- Ties together the lower edges of the two side plates of a robot's upper arm, so that the arm resists twisting.
- Datum: the shoulder axis; x along the arm, y up.
- The plates are 6 mm thick and stand 80 mm apart inside. Their lower edge is at y = −9.
- Holes in each plate at y = −6: M3 screws at x = 84, 147 and 210; 3 mm dowels at x = 96 and 198, which reach 3 mm into the plate.
- Moving parts leave room from x = 60 to 225.
- The arm's worst twist, 71 N m, puts a shear of about 5.5 N per mm of length along each edge.
- The arm lifts its own weight, so grams count.
- Yearly need: 300.

The web works in shear between the plates. Over its 142 mm length each edge passes 5.5 × 142 = 780 N. Two dowels a side take that at 390 N each, about 55 MPa in a 3 mm pin, and the screws only have to clamp.

It is 6 mm 6061-T6, laser cut, 80 mm wide and flush with the plates' lower edge. Six millimetres leaves 1.5 mm of metal on each side of an M3 thread in the edge. The threads are 8 mm deep, and the dowel holes are reamed 5 mm deep for a press fit.

Two windows of 48 × 50 mm take out 78 g of 184. They leave 15 mm rails and ends and a 16 mm rib in the middle, where the centre screws enter. The windows' corners are rounded, as the frame bends there under twist. The web is anodised black.

The part in CadQuery (millimetres):

```python
"""Upper web. The origin is the middle of its lower face, at x = 147, y = -9 from the shoulder axis; here x runs along the arm, y across it and z up."""

import cadquery as cq

PITCH = {3: 0.5, 4: 0.7, 5: 0.8, 6: 1, 8: 1.25}
PRESS = 0.03
PLATE = 6
UPPER_IN = 40
UPPER_WEB = (147, 142, 63, (48, 50))
WEB_RIB = 16
WEB_DOWEL = 3
WEB_DOWEL_INSET = 12
WEB_DOWEL_SEAT = 5
BOTH = (1, -1)


def facing(point, way):
    """A workplane on a face whose outside lies that way."""
    return cq.Workplane(cq.Plane(origin=point, xDir=(1, 0, 0), normal=way))


def blind(face, points, d, depth):
    return face.pushPoints(points).circle(d / 2).extrude(-depth)


def tapped(face, points, d, depth):
    """A blind thread; its drill goes three pitches deeper."""
    thread = blind(face, points, d, depth)
    drill = blind(face, points, d - PITCH[d], depth + 3 * PITCH[d])
    return thread.union(drill)


def web_plate(web, half_width):
    _, length, pitch, window = web
    windows = (
        cq.Workplane("XY")
        .rarray(window[0] + WEB_RIB, 1, 2, 1)
        .rect(*window)
        .extrude(PLATE)
        .edges("|Z")
        .fillet(3.5)
    )
    plate = cq.Workplane("XY").rect(length, 2 * half_width).extrude(PLATE).cut(windows)
    screws = [(k * pitch, 0) for k in (-1, 0, 1)]
    dowels = [(k * (pitch - WEB_DOWEL_INSET), 0) for k in BOTH]
    for side in BOTH:
        point, way = (0, side * half_width, PLATE / 2), (0, side, 0)
        plate = plate.cut(tapped(facing(point, way), screws, 3, 8))
        plate = plate.cut(blind(facing(point, way), dowels, WEB_DOWEL - PRESS, WEB_DOWEL_SEAT))
    return plate


def make_upper_web():
    return web_plate(UPPER_WEB, UPPER_IN)


result = make_upper_web()
```
